Design the mount for the motor that swings a robot thumb. The motor has to slide on it to tension a toothed belt.

Take the motor's axis as origin, and x through its two M1.6 screws, at x = ±8. Their shanks are 5 mm long, and the threads in the motor are 3.5 mm deep. The motor's centring collar is 6 mm across and 1 mm high. The belt's pulley has a hub 9 mm across, which starts 2.1 mm from the motor's face; a set screw holds it on the shaft. The belt leaves at 103 degrees clockwise from x and needs 0.5 mm of travel either way. At stall it pulls 55 N.

The mount lies between the motor's face and a printed wall with a 20 mm window. The wall has pilot holes for 2.2 mm screws at (14, 8) and (-14, -8). Two round posts, printed with the wall and 5 mm thick, pass at (10.1, -8.35) and (-11.5, 8.35). The motor is 20 mm across. It runs warm, up to its current limit. 50 a year.

The belt's tension rests on two small screws clamped over slots. In warm nylon that grip would creep away, so the slots go into metal. A flat plate is enough: 2 mm aluminium 6061-T6, cut by laser and tumbled.

Two millimetres leave 3 mm of the screws in the motor, inside its 3.5 mm threads. They leave the pulley's hub only 0.1 mm, which a sheet slightly over size takes up, so the pulley must be set 0.2 mm further out on its shaft. The plate is 34 x 23.6 mm, which takes in both fixing holes, 2.4 mm wide. These lie 16 mm from the axis, so the screws' heads stay beside the 20 mm motor.

Three slots run along the belt, each 1 mm longer than wide: one 6.8 mm wide for the collar, and two of 2 mm for the screws. They give the half millimetre either way. The posts pass through notches 5.8 mm wide, and the plate goes in along them. The notches are open to the plate's edge, since closed holes would leave a rim of only 0.55 mm there. They leave 0.4 mm round each post. A printed post is easily 0.2 mm off in size or place, so notches of 5.2 mm, with only 0.1 mm round it, could jam.

The part in build123d (millimetres):

```python
"""Swing plate. Its notches go round the wall's two posts, and the motor slides in its slots along the belt"""

import math
from build123d import *

CLEAR = {1.6: 1.8, 2: 2.4, 2.5: 2.9, 3: 3.4, 4: 4.5, 5: 5.5, 8: 9}
BELT_PITCH = 3
MOTOR_TEETH = 13
JOINT_TEETH = 18
BELT_TEETH = {"Short belt": 31, "Long belt": 45, "Link belt": 44}


def belt_centres(name, teeth, other):
    free = (BELT_TEETH[name] - (teeth + other) / 2) * BELT_PITCH / 4
    return round(free + math.sqrt(free ** 2 - ((teeth - other) * BELT_PITCH / math.pi) ** 2 / 8), 1)


MOTOR_X = tuple(-belt_centres(name, JOINT_TEETH, MOTOR_TEETH) for name in ("Short belt", "Long belt"))
MOTOR_HOLES = 16
CARRIER_HALF = 10.5
POST = (4.6, 4.3)
MOTOR_PILOT = 6.8
POST_X, POST_Y = (-34.1, -55.7), CARRIER_HALF - POST[1] / 2
BOARD_POSTS = ((POST_X[0], -POST_Y), (POST_X[1], POST_Y))
SWING_PLATE = (34, 23.6, 2)
SWING_PLATE_SCREWS = [(14, 8), (-14, -8)]
SWING_BELT_ANGLE = 13
SWING_TENSION = 0.5
LOW = (Align.CENTER, Align.CENTER, Align.MIN)


def rounds(points, d, z0, z1, mode=Mode.SUBTRACT, at=Location()):
    """Round holes or posts along z of the frame at, from z0 to z1, in the part that is being built."""
    with Locations(*[at * Pos(x, y, min(z0, z1)) for x, y in points]):
        Cylinder(d / 2, abs(z1 - z0), align=LOW, mode=mode)


def layer(sketch, z0, z1, mode=Mode.ADD, at=Location()):
    """Extrudes a sketch from z0 to z1 of the frame at."""
    extrude(at * Pos(0, 0, z0) * sketch, z1 - z0, dir=Axis(at).direction, mode=mode)


def rounded_box(wide, high, corner):
    with BuildSketch() as outline:
        RectangleRounded(wide, high, corner)
    return outline.sketch


def slot(long, wide):
    with BuildSketch() as outline:
        SlotOverall(long, wide)
    return outline.sketch


def motor_screws(x=0):
    return [(x, side * MOTOR_HOLES / 2) for side in (-1, 1)]


long, wide, thick = SWING_PLATE
with BuildPart() as part:
    layer(rounded_box(long, wide, 3), 0, thick)
    for x, y in BOARD_POSTS:
        layer(slot(11.8, 5.8), 0, thick, Mode.SUBTRACT, Pos(x - MOTOR_X[1], y + math.copysign(3, y)) * Rot(0, 0, 90))  # 0.4 round a printed post
    rounds(SWING_PLATE_SCREWS, CLEAR[2], 0, thick)
    for x, d in ((0, MOTOR_PILOT), *((y, CLEAR[1.6] + 0.2) for _, y in motor_screws())):
        layer(slot(d + 2 * SWING_TENSION, d), 0, thick, Mode.SUBTRACT, Pos(x, 0) * Rot(0, 0, -90 - SWING_BELT_ANGLE))

result = part.part
```
